Floor and backbone of a robotic mower's sealed housing; 20,000 a year. Millimetres: x forward, y left, z up from the ground under the rear axle.
- Lid, z150: outline (-112,±118),(190,±118),(352,±88), radii 22, 80, 30; 3 mm seal cord; 3.9 screws (-122,±25),(-76,±128),(50,±128),(165,±128),(267,±114),(362,±48); 4 mm pegs (140,±128).
- Drives: faces y±130, axis x0,z100; 44 spigot with O-ring 44×2, four screws R35 at 45°.
- Castor bushes 14×8: (310,±72), ends z120,z148; rubber caps close the 19 sockets, gripping z142–148.
- Cutter (140,0): drum bore 100.2, its screws R58 at 45°,z131; motor cup 76.5 slides through; bellows cuff 82.4,z108–119; lower stop z139.
- Battery 68×112×24, from below, centre x-51.5; cover screws (-80,±72),(-23,±72),(-99.5,0),(-3.5,0),z48; cover gasket 87×132, 6 wide.
- Handle posts 10: (-130,±58),z114–136.
- Main board: (-88,±88),(48,±88),(48,0),(-78,0),z131.
- Pickups: (239,46),(277,66),(239,-66),(277,-46),z130.
- Clips: (155,±98),z136.
- Contact sleeves 4.5: (328,±22),(340,±22),z120–126; O-rings 5×1 at z120.
- Shell keepers 13: (-48,±136),(235,±128), stopped at z145.6.
- Openings: switch 19.2×12.9 (-52,-93),z48; socket 9.3×7.3 (-59.5,44),z96; both in 2 mm panels.

Loads: handle 150 N rearward; castor 334 N at z47.5. IPX5.

One moulding has to locate everything, so I use PP-GF30: stiff, cheap, and indifferent to water and fertiliser. Walls are 3.2 mm with 1.5° of draft.

The floor has two levels. It lies at z48 between the wheels, for battery and drives, and at z120 ahead of x36, where cutter and castors need room below. The battery's bay is pushed up from underneath, so the pack comes out without opening the lid. Its snap-in socket is not watertight, so the gasket on the bay's cover has to keep the bay dry too.

The lid's screws sit in gusseted ears outside the seal, and none pierces the dry side. A groove 2.25 mm deep squeezes the 3 mm cord by a quarter.

The castors load it hardest. With bush centres 20 mm apart, 334 N at the wheel becomes 334 × 96.5 / 20 = 1.6 kN at the lower bush. Six ribs therefore tie each socket to the floor and nearby walls. The front one ends at x348.5, within the wall's rounded corner; at x350 it would break up to 0.6 mm through the outside.

The core forms inside, rim and groove. Two slides form the drive seats in the side walls.

CAD program (CadQuery, mm):

```python
"""Tub."""

import math
import cadquery as cq

DRAFT = 1.0  # degrees, on mouldings where no other is given
FAR = 600  # beyond everything
SIDES = (-1, 1)  # right, left
CORNERS = (45, 135, 225, 315)
LONG_L = 13
LONG_BOSS = 8.2
LONG_PILOT = 3.15
SHORT_BOSS = 7.2
SHORT_PILOT = 2.8
SMALL_BOSS = 6.0
SMALL_PILOT = 2.3
GLAND = (3.1, 0.75)
SWAY = 2.5
KEEPERS = [(-48, 136), (235, 128)]
KEEPER_D = 13
LEDGE = 22
TUB_EDGE = [(-112, 118, 22), (190, 118, 80), (352, 88, 30)]
TUB_WALL, TUB_DRAFT, BOTTOM_Z, FLOOR_Z, RIM_Z, STEP_X = 3.2, 1.5, 48, 120, 150, 36
RIM_OUT = 6
RIM_THICK = 4.2
CORD_OUT = 1.6
GROOVE = (3.8, 2.25)
RIM_SCREWS, RIM_WAYS = [(-122, 25), (-76, 128), (50, 128), (165, 128), (267, 114), (362, 48)], (180, 90, 90, 90, 80, 0)  # and the way that each ear faces
EAR, EAR_ROOT, EAR_GUSSET = [(-6, -9.5), (5.2, -7, 3), (5.2, 7, 3), (-6, 9.5)], -11, 14  # about its screw, x outward
LID_PEGS, PEG_D = [(140, 128)], 4  # locate the lid, level with the cutter's axis
HANDLE_AT = (-130, 58)
HANDLE_Z = 132
HANDLE_DEEP = 18
HANDLE_POST = 10
HANDLE_RISE = 4
BAY = (-88, -15, 59)
BAY_Z = 74
BAY_SCREWS = [(-80, 72), (-23, 72)]
BAY_EARS = 11.5
NICHE, NICHE_Z, PACK_SOCKET, PANEL = (-86, -32, 12, 3, 44), 96, (-60, 44), 2  # for the pack's plug, a finger each side of it, and its slack; the wall that snap-in parts take
CELL_D = 18.8
CELL_L = 68
CELLS = 6
SWITCH_AT = (-52, -93)
SWITCH_HOLE = (19.2, 12.9)
CONTACT_Y = 22
CONTACT_SCREWS = (328, 340)
CONTACT_SLEEVE, CONTACT_BOSS = (3.2, 4.5, 6), 8.6  # brass, from the contact to its terminal: no plastic lies in the clamp
FLOOR_RIBS, FLOOR_RIB_Y = (80, 110, 140, 170), (66, 115)
CLIP_AT = (155, 98, 136)
MAIN_AT = (-20, 0, 131)
MAIN_HOLES = [(-68, -88), (-68, 88), (68, -88), (68, 88), (68, 0), (-58, 0)]
PICKUP_AT = (258, 56, 130)
PICKUP_HOLES = [(-19, -10), (19, 10)]
AXLE_Z = 100
PAD_Y = 130
PAD_SCREW_R = 35
SPIGOT_D = 44
CASTOR_AT = (310, 72)
CASTOR_SOCKET, SOCKET_TOP, BUSH = 19, 148, (14, 8, 18, 1.5)  # bush: seat, its length, flange, its thickness
CUTTER_X = 140
CUT_TRAVEL = 15
CUP_STOP_Z = 154
COLLAR_R, COLLAR_BORE, COLLAR_FOOT = 41.4, 38.35, 108
DRUM_R = 50.1
DRUM_FOOT = 131
DRUM_SCREW_R = 58


def tan(degrees):
    return math.tan(math.radians(degrees))


def polar(radius, degrees, about=(0, 0)):
    return about[0] + radius * math.cos(math.radians(degrees)), about[1] + radius * math.sin(math.radians(degrees))


def both(spots):
    """Each place (x, y, ...) on the right and on the left."""
    return [(x, side * y, *rest) for x, y, *rest in spots for side in SIDES]


def symmetric(half):
    """A whole outline, anticlockwise, from its left half."""
    return [(x, -y, *rest) for x, y, *rest in half if y] + list(half[::-1])


def oblong(x0, x1, half, r=0, y=0):
    return [(x0, y - half, r), (x1, y - half, r), (x1, y + half, r), (x0, y + half, r)]


def outline(corners, inset=0.0, z=0.0):
    """A closed wire through corners (x, y, radius), anticlockwise, moved inward by inset."""
    spots = [cq.Vector(c[0], c[1], z) for c in corners]
    bends, edges = [], []
    for k, corner in enumerate(corners):
        come, go = (spots[k] - spots[k - 1]).normalized(), (spots[(k + 1) % len(spots)] - spots[k]).normalized()
        turn = math.atan2(come.cross(go).z, come.dot(go))
        inward = cq.Vector(0, 0, 1).cross(come + go).normalized()
        tip = spots[k] + inward * (inset / math.cos(turn / 2))
        r = max(corner[2] - inset * math.copysign(1, turn), 0.3) if len(corner) > 2 and corner[2] else 0
        leg = r * abs(math.tan(turn / 2))
        bends.append((tip - come * leg, tip + inward * math.copysign(r / math.cos(turn / 2) - r, turn), tip + go * leg, r))
    for k, (start, middle, end, r) in enumerate(bends):
        assert (start - bends[k - 1][2]).dot(spots[k] - spots[k - 1]) > 0, f"no room for the radius at {corners[k]}"
        edges.append(cq.Edge.makeLine(bends[k - 1][2], start))
        if r:
            edges.append(cq.Edge.makeThreePointArc(start, middle, end))
    return cq.Wire.assembleEdges(edges)


def stack(corners, *levels):
    """A solid through one outline at several levels (z, inset)."""
    return cq.Solid.makeLoft([outline(corners, inset, z) for z, inset in levels], True)


def prism(corners, z0, z1, inset=0.0, draft=DRAFT):
    """An outline drawn from z0 to z1, narrowing by its draft."""
    if not draft:
        return cq.Solid.extrudeLinear(outline(corners, inset, z0), [], cq.Vector(0, 0, z1 - z0))
    return stack(corners, (z0, inset), (z1, inset + abs(z1 - z0) * tan(draft)))


def turned(*profile, at=(0, 0)):
    """A profile (r, z) turned about an upright axis."""
    return cq.Workplane("XZ").polyline(profile).close().revolve(360, (0, 0), (0, 1)).translate((at[0], at[1], 0)).val()


def post(d, z0, z1, at=(0, 0), draft=DRAFT):
    """A round boss, d across at z0, narrowing toward z1 by its draft."""
    return turned((0, z0), (d / 2, z0), (d / 2 - abs(z1 - z0) * tan(draft), z1), (0, z1), at=at)


def pin(d, z0, z1, at=(0, 0)):
    """A straight round pin or hole."""
    return post(d, z0, z1, at, 0)


def boss(d, bore, tip, root, at=(0, 0), draft=0.55):
    """A screw boss with its pilot hole, d across at its tip."""
    flare = abs(root - tip) * tan(draft)
    return turned((bore / 2, tip), (d / 2, tip), (d / 2 + flare, root), (bore / 2 - flare, root), at=at)


def gland(d, face, way, at):
    """The seat of the O-ring round a screw, sunk from a face along way."""
    return pin(d + GLAND[0], face - way * 0.1, face + way * GLAND[1], at)


def rib(a, b, thick, tip, root, draft=0.6):
    """A drafted rib from a to b in plan, so thick at its tip."""
    way = math.degrees(math.atan2(b[1] - a[1], b[0] - a[0]))
    return prism(oblong(0, math.dist(a[:2], b[:2]), thick / 2), tip, root, draft=-draft).moved(cq.Location((a[0], a[1], 0), (0, 0, 1), way))


def across(profile, inset=0.0):
    """A side profile (x, z, radius) drawn straight across."""
    side = outline(profile, inset).moved(cq.Location((0, -FAR, 0), (1, 0, 0), 90))
    return cq.Solid.extrudeLinear(side, [], cq.Vector(0, 2 * FAR, 0))


def evenly(count):
    return [k * 360 / count for k in range(count)]


def group(*solids):
    """Solids to be joined or cut in one go."""
    return cq.Workplane().add(list(solids))


CUTTER = (CUTTER_X, 0)
DRIVE_PLACES = [cq.Location((0, side * PAD_Y, AXLE_Z), (1, 0, 0), -90 * side) for side in SIDES]
DRUM_SCREWS = [polar(DRUM_SCREW_R, a, CUTTER) for a in CORNERS]
RIM_EARS = [cq.Location((x, side * y, 0), (0, 0, 1), side * way) for (x, y), way in zip(RIM_SCREWS, RIM_WAYS) for side in SIDES]
PEG_EARS = [cq.Location((x, side * y, 0), (0, 0, 1), side * 90) for x, y in LID_PEGS for side in SIDES]
MAIN_SCREWS = [(MAIN_AT[0] + x, y) for x, y in MAIN_HOLES]
PICKUP_SCREWS = [(x + dx, y + dy) for x, y, _ in both([PICKUP_AT]) for dx, dy in PICKUP_HOLES]
CONTACT_BOLTS = both([(x, CONTACT_Y) for x in CONTACT_SCREWS])
DECK_Z, BAY_MIDDLE = FLOOR_Z + TUB_WALL, (BAY[0] + BAY[1]) / 2
BAY_BOLTS = [*both(BAY_SCREWS), (BAY[0] - BAY_EARS, 0), (BAY[1] + BAY_EARS, 0)]
CONTACT_SEAT = FLOOR_Z + CONTACT_SLEEVE[2]
HANDLE_FOOT = HANDLE_Z - HANDLE_DEEP
PACK_SOCKET_PLACE = cq.Location((*PACK_SOCKET, NICHE_Z), (0, 0, 1), -90)  # its latch faces along the niche
PACK_WIDE = CELLS * (CELL_D - 0.2) + 0.2


def tub_body(depth):
    """Deep between the wheels, raised over cutter and castors, with the battery's bay and the rear posts let into it."""
    lean = lambda z: (RIM_Z - z) * tan(TUB_DRAFT) + depth
    top, knee = RIM_Z + depth, BOTTOM_Z + 6 + depth * 0.4
    body = stack(symmetric(TUB_EDGE), (top, lean(top)), (knee, lean(knee)), (BOTTOM_Z + depth, lean(knee) + 6 - depth * 0.6))
    step = across([(STEP_X - 1, 0), (FAR, 0), (FAR, FLOOR_Z), (STEP_X + 2.2, FLOOR_Z, 5)], inset=-depth)
    bay = prism(oblong(*BAY, 4), BOTTOM_Z - 1, BAY_Z + depth, -depth - 0.5)
    towers = [post(9 + 2 * depth * 0.75, BOTTOM_Z - 1, MAIN_AT[2] - 12 + depth, spot) for spot in MAIN_SCREWS if spot[0] < STEP_X]
    niche = prism(oblong(*NICHE), BAY_Z - 1, NICHE_Z + depth, -depth)
    return cq.Workplane(obj=body).cut(step).cut(bay).cut(niche).cut(group(*towers))


def panel_pockets():
    """Inside the tub, they thin its wall for the main switch and the pack's socket."""
    return [prism(oblong(x - long, x + long, half, 2, y), z + PANEL, z + TUB_WALL + 1, draft=-DRAFT) for (x, y), z, long, half in ((SWITCH_AT, BOTTOM_Z, 12.5, 9), (PACK_SOCKET, NICHE_Z, 7, 7.5))]


def tub_ear():
    """A rim screw's boss under its plate, tied to the wall by two gussets."""
    gussets = [rib((EAR_ROOT - 1, y), (-1, y), 1.8, RIM_Z - EAR_GUSSET + 0.5, RIM_Z - 1) for y in (-2.7, 2.7)]
    return prism(EAR, RIM_Z, RIM_Z - TUB_WALL).fuse(post(LONG_BOSS + 0.4, RIM_Z, RIM_Z - EAR_GUSSET), *gussets).clean()


def handle_post(spot):
    """It hangs from a plate behind the rim; the lifted handle bears on its ribs."""
    (x, y), stop = spot, HANDLE_Z + HANDLE_RISE
    ribs = [rib((x, y), (TUB_EDGE[0][0] + 2, y), 2.2, stop, RIM_Z - 1), rib((x, y - 8), (x, y + 8), 1.8, stop, RIM_Z - 1)]
    plate = prism(oblong(x - 7, TUB_EDGE[0][0] - 4, 9.5, 3, y), RIM_Z, RIM_Z - TUB_WALL)
    return plate.fuse(post(HANDLE_POST, HANDLE_FOOT, RIM_Z - 1, spot, -0.55), *ribs).clean()


def keeper_ledge(x, y):
    edge = abs(y) - KEEPER_D / 2 - SWAY
    return prism(oblong(x - LEDGE / 2, x + LEDGE / 2, 4, 2, math.copysign(edge - 4, y)), RIM_Z, RIM_Z - RIM_THICK + 0.1)


def castor_socket(spot):
    seat, long = BUSH[0] / 2, BUSH[1] + 0.5
    r = CASTOR_SOCKET / 2
    return turned((seat, FLOOR_Z), (r + 0.3, FLOOR_Z), (r, SOCKET_TOP), (seat, SOCKET_TOP), (seat, SOCKET_TOP - long), (seat - 0.5, SOCKET_TOP - long), (seat - 0.65, FLOOR_Z + long), (seat, FLOOR_Z + long), at=spot)


groove_wide, groove_deep = GROOVE
under = RIM_Z - RIM_THICK
pad = PAD_Y - 116  # from the pad's face into the wall
rim = stack(symmetric(TUB_EDGE), (under - 0.8, 1), (under, -RIM_OUT), (RIM_Z, -RIM_OUT - 0.1))
groove = prism(symmetric(TUB_EDGE), RIM_Z - groove_deep, RIM_Z + 1, -CORD_OUT - groove_wide / 2, 0).cut(prism(symmetric(TUB_EDGE), RIM_Z - 5, RIM_Z + 2, groove_wide / 2 - CORD_OUT, 0))
seat = [post(SPIGOT_D + 8.2, 0, -pad - 1, draft=-0.6), *(post(LONG_BOSS, 0, -pad - 1, polar(PAD_SCREW_R, a), -0.6) for a in CORNERS)]
seat += [rib(polar(SPIGOT_D / 2 + 3, a), polar(PAD_SCREW_R - 3, a), 1.8, -1, -pad - 1) for a in CORNERS]
seat_holes = [post(SPIGOT_D + 0.6, 0, -pad - 8, draft=0.6), pin(SPIGOT_D + 5.4, -1.5, 1), *(post(LONG_PILOT, 0, -12.5, polar(PAD_SCREW_R, a), 0.55) for a in CORNERS)]
pack_x, pack_y = CELL_L / 2 + 0.35, PACK_WIDE / 2 + 0.35
cradle = [((BAY_MIDDLE + end * pack_x, y), (BAY_MIDDLE + end * (pack_x + 3.5), y)) for end in SIDES for y in (-28, 28)]
cradle += [((x, side * pack_y), (x, side * (pack_y + 4))) for side in SIDES for x in (BAY_MIDDLE - 20, BAY_MIDDLE + 20)]
collar = turned((COLLAR_BORE, COLLAR_FOOT), (COLLAR_R - 0.3, COLLAR_FOOT), (COLLAR_R, FLOOR_Z + 1), (COLLAR_R - 0.2, CUP_STOP_Z - CUT_TRAVEL), (COLLAR_BORE + 0.4, CUP_STOP_Z - CUT_TRAVEL), at=CUTTER)
ear = tub_ear()
peg = prism(EAR, RIM_Z, RIM_Z - TUB_WALL).fuse(turned((0, RIM_Z - 1), (PEG_D / 2, RIM_Z - 1), (PEG_D / 2, RIM_Z + 2.8), (PEG_D / 2 - 0.8, RIM_Z + 4.8), (0, RIM_Z + 4.8))).clean()
ties = [(polar(CASTOR_SOCKET / 2 - 1, side * a, spot), polar(reach, side * a, spot)) for side, spot in zip(SIDES, both([CASTOR_AT])) for a, reach in ((0, 38.5), (60, 22.5), (120, 26.5), (180, 27), (240, 24), (300, 24))]

result = (
    tub_body(0)
    .union(rim)
    .union(group(*(ear.moved(place) for place in RIM_EARS), *(peg.moved(place) for place in PEG_EARS)))
    .union(group(*(handle_post(spot) for spot in both([HANDLE_AT])), *(keeper_ledge(*spot) for spot in both(KEEPERS))))
    .union(group(*(feature.moved(place) for place in DRIVE_PLACES for feature in seat)))
    .cut(tub_body(TUB_WALL))
    .cut(group(pin(2 * COLLAR_R - 2, FLOOR_Z - 1, DECK_Z + 1, CUTTER), *(pin(CASTOR_SOCKET - 2, FLOOR_Z - 1, DECK_Z + 1, spot) for spot in both([CASTOR_AT]))))
    .union(group(collar, boss(2 * DRUM_R - 0.6, 2 * DRUM_R - 4.4, DRUM_FOOT + 4, DECK_Z - 1, CUTTER)))
    .union(group(*(castor_socket(spot) for spot in both([CASTOR_AT]))))
    .union(group(*(rib(a, b, 1.8, DECK_Z + 14, DECK_Z - 1) for a, b in ties)))  # the first three of each socket run into the walls
    .union(group(*(rib(polar(12, a, spot), polar(20, a, spot), 1.6, FLOOR_Z - 2, FLOOR_Z + 1) for spot in both([CASTOR_AT]) for a in evenly(8))))
    .union(group(*(rib((CUTTER_X + DRUM_R + 8, y), (CASTOR_AT[0] - 12, y), 1.6, DECK_Z + 7, DECK_Z - 1) for y in (-32, 0, 32))))
    .union(group(*(rib(*((x, side * y) for y in FLOOR_RIB_Y), 1.6, DECK_Z + 10, DECK_Z - 1) for x in FLOOR_RIBS for side in SIDES)))
    .union(group(*(boss(SHORT_BOSS, SHORT_PILOT, DRUM_FOOT, DECK_Z - 0.5, spot) for spot in DRUM_SCREWS)))
    .union(group(*(boss(SMALL_BOSS, SMALL_PILOT, MAIN_AT[2], DECK_Z - 1.5, spot) for spot in MAIN_SCREWS)))
    .union(group(*(boss(SMALL_BOSS, SMALL_PILOT, PICKUP_AT[2], DECK_Z - 0.5, spot) for spot in PICKUP_SCREWS)))
    .union(group(*(post(LONG_BOSS + 0.4, BOTTOM_Z + 1, BOTTOM_Z + 13.5, spot) for spot in BAY_BOLTS)))
    .union(group(*(post(CONTACT_BOSS, DECK_Z - 0.5, CONTACT_SEAT, spot) for spot in CONTACT_BOLTS)))
    .union(group(*(boss(SHORT_BOSS, SHORT_PILOT, z, DECK_Z - 0.5, (x, y)) for x, y, z in both([CLIP_AT]))))
    .union(group(*(rib(a, b, 1.6, BOTTOM_Z + 2, BAY_Z + 1) for a, b in cradle)))
    .cut(group(groove, *(hole.moved(place) for place in DRIVE_PLACES for hole in seat_holes)))
    .cut(group(*(post(LONG_PILOT, RIM_Z, RIM_Z - 12, spot, 0.55) for spot in both(RIM_SCREWS)), *(post(LONG_PILOT, BOTTOM_Z, BOTTOM_Z + 11.5, spot, 0.55) for spot in BAY_BOLTS)))
    .cut(group(*(post(CONTACT_SLEEVE[1] + 0.25, FLOOR_Z - 1, CONTACT_SEAT + 1, spot, 0.55).fuse(gland(4, FLOOR_Z, 1, spot)) for spot in CONTACT_BOLTS)))
    .cut(group(*(post(LONG_PILOT, HANDLE_FOOT, HANDLE_FOOT + LONG_L, spot, 0.55).fuse(post(HANDLE_POST - 4.4, HANDLE_FOOT + LONG_L, RIM_Z + 1, spot, -0.55)) for spot in both([HANDLE_AT]))))
    .cut(group(*panel_pockets(), prism(oblong(-3.65, 3.65, 4.65, y=0.45), -1, PANEL + 1, draft=0).moved(PACK_SOCKET_PLACE)))
    .cut(prism(oblong(SWITCH_AT[0] - SWITCH_HOLE[0] / 2, SWITCH_AT[0] + SWITCH_HOLE[0] / 2, SWITCH_HOLE[1] / 2, y=SWITCH_AT[1]), BOTTOM_Z - 1, BOTTOM_Z + 5, draft=0))
)
```
